A six-axis arm stands on a pair of parallel beams over a robot's cage. Design the beam; we need two a year.

Datum: the middle of its underside, x along it. It rests on a stub at each end, 20 mm in x and 40 mm in y, centred at x = ±490. Two M5 x 80 screws at each end, at y = ±10, go down through beam and stub; their nuts lie from 42.8 to 45.9 mm below the beam's underside, with 47 mm to the bottom.

The arm's plate lies on top, 40 mm above the underside, with M5 screws at x = -85 and 79, y = ±10, each reaching 5 mm into the beam. Cameras and stop buttons are added wherever they suit. A motor passes 11 mm beneath.

At the arm's peak torque the plate pushes or pulls with 1.3 kN at mid-span.

At mid-span, 1.3 kN over 980 mm gives 1.3 x 980 / 4 = 319 N m. A 40 x 40 slotted profile in 6063-T6 has a section modulus of about 4.5 cm3, so it sees 71 MPa, under half its yield. It bends about 4 mm if it takes that load alone. This stiffness is the beam's weak side: the height is fixed, and the motor below leaves no room to go deeper.

The profile has two slots on each face, 20 mm apart. They match the plate's screws at y = ±10 and let cameras and buttons go anywhere.

It is sawn to 1000 mm, flush with the stubs' outer faces. The four end holes are counterbored 6 mm deep, to the slots' floor. An M5 x 80 then reaches 46 mm below the underside, just through its nut.

The part in CadQuery (millimetres):

```python
"""Arm beam. Its origin is the middle of the section, 20 mm above the brief's datum on the underside."""

import cadquery as cq

CLEAR = {2.5: 2.9, 3: 3.4, 4: 4.5, 5: 5.5, 6: 6.6}
COUNTERBORE = {3: 6.5, 4: 8, 5: 10}
CELL, SLOT_W, LIP, CAVITY_W, CAVITY_D, SLOT_D, SLOT_FLOOR, CORE_D = 20, 6.2, 1.8, 11, 3.4, 6, 5.8, 4.2
CAGE = 1000
CAGE_X = CAGE / 2 - CELL / 2


def profile_section(size):
    """Outline and void of a square slotted profile, two cells wide, as points."""
    half_slot = [(SLOT_W / 2, 0), (SLOT_W / 2, LIP), (CAVITY_W / 2, LIP), (CAVITY_W / 2, CAVITY_D), (SLOT_FLOOR / 2, SLOT_D)]
    slot = [(-u, v) for u, v in half_slot] + half_slot[::-1]
    middles = (-CELL / 2, CELL / 2)
    side = [(1 - size / 2, 0), *((m + u, v) for m in middles for u, v in slot), (size / 2 - 1, 0)]
    edge = []
    for c, s in ((1, 0), (0, 1), (-1, 0), (0, -1)):
        edge += [(c * u - s * (v - size / 2), s * u + c * (v - size / 2)) for u, v in side]
    quarter = [(18.2, 2.7), (16.2, 2.7), (12.9, 6), (6, 6), (6, 12.9), (2.7, 16.2), (2.7, 18.2)]
    upper = quarter + [(-u, v) for u, v in quarter[::-1]]
    return edge, upper + [(u, -v) for u, v in upper[::-1]]


edge, void = profile_section(2 * CELL)

piece = (
    cq.Workplane("YZ", origin=(-CAGE / 2, 0, 0))
    .polyline(edge).close()
    .polyline(void).close()
    .rarray(CELL, CELL, 2, 2).circle(CORE_D / 2)
    .extrude(CAGE)
)

# For M5 screws that sink into the upper slots
result = (
    piece.copyWorkplane(cq.Workplane("XY", origin=(0, 0, CELL)))
    .rarray(2 * CAGE_X, CELL, 2, 2)
    .cboreHole(CLEAR[5], COUNTERBORE[5], SLOT_D)
)
```
